Between a robot's wrist housing and the flange that turns in front of it there is a 4 mm seam. A spanner must get in there during service; otherwise the seam is to be closed.

- Datum: the flange's rim face, z = 0. The rim is 75 mm in diameter, anodised aluminium, with openings out to 35 mm radius.
- The housing starts at z = 4 mm, with a 73 mm bore that ends at z = 10 mm. The gear's bearing ring, 70 mm in diameter, stands inside this bore from z = 8.5 mm; its screw heads, from z = 5.5 mm, stay within that diameter.
- Screw heads stand on the rim out to 34.7 mm radius.
- The flange turns 360° each way at 180°/s. No grease is allowed.
- A stretched rubber band lies round the outside of the seam and needs support.
- For service the part must clear the whole seam by hand, without being taken off.
- Splash water and dust outside.
- 16,000 a year: three such places in each robot, and a fourth at the end of an arm tube, with the same bore and seam but a 76 mm rim that doesn't turn.

A ring that retreats into the housing opens the seam without dismantling anything. It is 5.9 mm long and the bore is 6 mm deep, so it disappears completely. In its working position it spans the seam, keeps 2 mm of grip in the bore and stands 0.1 mm off the rim.

Pushed home, its end lies 0.1 mm inside the housing's mouth. A smooth inside would give a hook no hold there, and the seam would stay open after service. So the ring has a groove turned in its inside, 1 mm wide and 0.5 mm deep, 1 mm from the end at the rim. A bent wire, put through the seam between the screw heads, draws it out, a little at a time all round. The wire itself lies between ring and rim, so it can't close the last millimetre. For that the ring has a second groove, in its outside at the same level, 1 mm wide and 0.3 mm deep: by then it lies open in the seam, and a fingernail in it pushes the ring the rest of the way.

PTFE runs dry against the anodised rim if the two touch; at 36 mm radius the speed is only 0.11 m/s. It also yields enough for a push fit by hand: the outside is 73.1 mm in the 73 mm bore.

The inside is 70.4 mm, which clears the screw heads by 0.5 mm and encloses the rim's openings. Squeezed by the bore, it still passes over the gear's bearing ring with about 0.15 mm to spare on the radius. The resulting wall of 1.35 mm, 0.55 mm between the two grooves, supports the rubber band. The edges at both ends have 0.3 mm chamfers, so the ring starts easily into the bore; those of the grooves stay sharp, to hold wire and nail. It is turned from PTFE tube, which needs no mould.

The model, in OpenSCAD:

```openscad
// Small slide ring.

$fn = 192;

r = 38.5;  // barrel
SEAM = 4;  // gap under the black band, through which a spanner reaches the hexagon screws
PRESS = 0.012;
SLIDE_RING_T = 1.3;
SLIDE_RING_GRIP = 2;
GROOVE_Z = 1.1;  // both grooves, 1 from the ring's end at the rim
GROOVE_W = 1;
HOOK_GROOVE_D = 0.5;  // inside, for the wire that draws the ring out
NAIL_GROOVE_D = 0.3;  // outside, for the fingernail that closes the seam
slide_r = r - 2;

bore_r = slide_r - SLIDE_RING_T;
outside_r = slide_r + 4 * PRESS;

// Half section of a ring; edge is the size of its chamfers.
module sleeve(inner, outer, z, length, edge = 0) {
    translate([inner, z])
        hull() {
            translate([edge, 0])
                square([outer - inner - 2 * edge, length]);
            translate([0, edge])
                square([outer - inner, length - 2 * edge]);
        }
}

// It is pushed back into the housing or tube while the spanner works
module slide_ring_profile() {
    sleeve(bore_r, outside_r, 0.1, SEAM + SLIDE_RING_GRIP - 0.1, 0.3);
}

rotate_extrude()
    difference() {
        slide_ring_profile();
        sleeve(bore_r - 1, bore_r + HOOK_GROOVE_D, GROOVE_Z, GROOVE_W);
        sleeve(outside_r - NAIL_GROOVE_D, outside_r + 1, GROOVE_Z, GROOVE_W);
    }
```
